The air valve of a workshop helper arm sits in a small sheet-metal box at the arm's tip. Please do the removable front that carries the valve and closes the box.

Datum: x 0 at the box's back, y 0 at its middle, z 0 on the arm's axis. The side walls have inner faces at y ±48, front edges at x 46, and run from z −46 to 94. Top and bottom flanges, only 20 mm deep, have their outer faces at z 92 and −44. They hold M4 nuts at x 13: one on top at y 0, two below at y ±26. The back sheet is 2 mm thick.

The valve has an M22 threaded neck that comes out forward at y 0, z 60, and hangs from your part alone. The fitter works its lever by hand. Water and soap get splashed about. 1,500 a year.

Since the box's flanges cover only 20 mm of its depth, the front has to close the top and bottom as well. It is therefore a U: a 140.6 mm high face with two legs running back 44 mm from its front, over the flanges, to the back sheet. Its face finishes flush with the side walls.

Folded 2 mm DC01 with a 2 mm inside radius is stiff enough for a valve held by its neck nut, because the top bend braces the face 34 mm above the lever's axis; the bottom one is 106 mm below it. The width is 95 mm, which leaves 0.5 mm on each side between the walls for powder coat and folding error. The height needs such room too: the flanges measure 136 mm outside, and powder coat on the four faces takes about 0.3 mm, so legs 136 mm apart would bind. They are therefore 136.6 mm apart inside, which leaves 0.3 mm for folding error; the screws then draw them onto the flanges.

The neck passes a 22.5 mm hole. Three 4.5 mm holes in the legs take the M4 screws from above and below. With those out, the panel pulls forward with the valve on it, so fittings can be reached.

The model, in OpenSCAD:

```openscad
// Control panel.

$fn = 96;

SHEET = 2;  // thickness of panel and box; also their inside bend radius
BOX_D = 46;
BOX_Z = [-46, 94];
LEG_GAP = 0.3;  // between each leg and its flange, for powder coat and folding error
BOX_SCREW_X = 13;
BOX_SCREW_Y = 26;
PANEL_W = 95;
LEVER_Z = 60;
VALVE_NECK = 22;

eps = 0.01;

z0 = BOX_Z[0] - LEG_GAP;
z1 = BOX_Z[1] + LEG_GAP;

// side view, x to the right and z up, with both corners at the front rounded
module side(back, front, bottom, top, r) {
    hull() {
        translate([back, bottom])
            square([front - r - back, top - bottom]);
        for (z = [bottom + r, top - r])
            translate([front - r, z])
                circle(r);
    }
}

module folded_sheet() {
    rotate([90, 0, 0])
        linear_extrude(PANEL_W, center = true)
            difference() {
                side(SHEET, BOX_D, z0, z1, 2 * SHEET);
                side(SHEET - eps, BOX_D - SHEET, z0 + SHEET, z1 - SHEET, SHEET);
            }
}

module screw_hole() {
    translate([0, 0, -eps])
        cylinder(d = 4.5, h = SHEET + 2 * eps);
}

difference() {
    folded_sheet();

    // top screw
    translate([BOX_SCREW_X, 0, z1 - SHEET])
        screw_hole();

    // bottom screws
    for (y = [-BOX_SCREW_Y, BOX_SCREW_Y])
        translate([BOX_SCREW_X, y, z0])
            screw_hole();

    // for the valve's M22 neck
    translate([BOX_D - SHEET - eps, 0, LEVER_Z])
        rotate([0, 90, 0])
            cylinder(d = VALVE_NECK + 0.5, h = SHEET + 2 * eps);
}
```
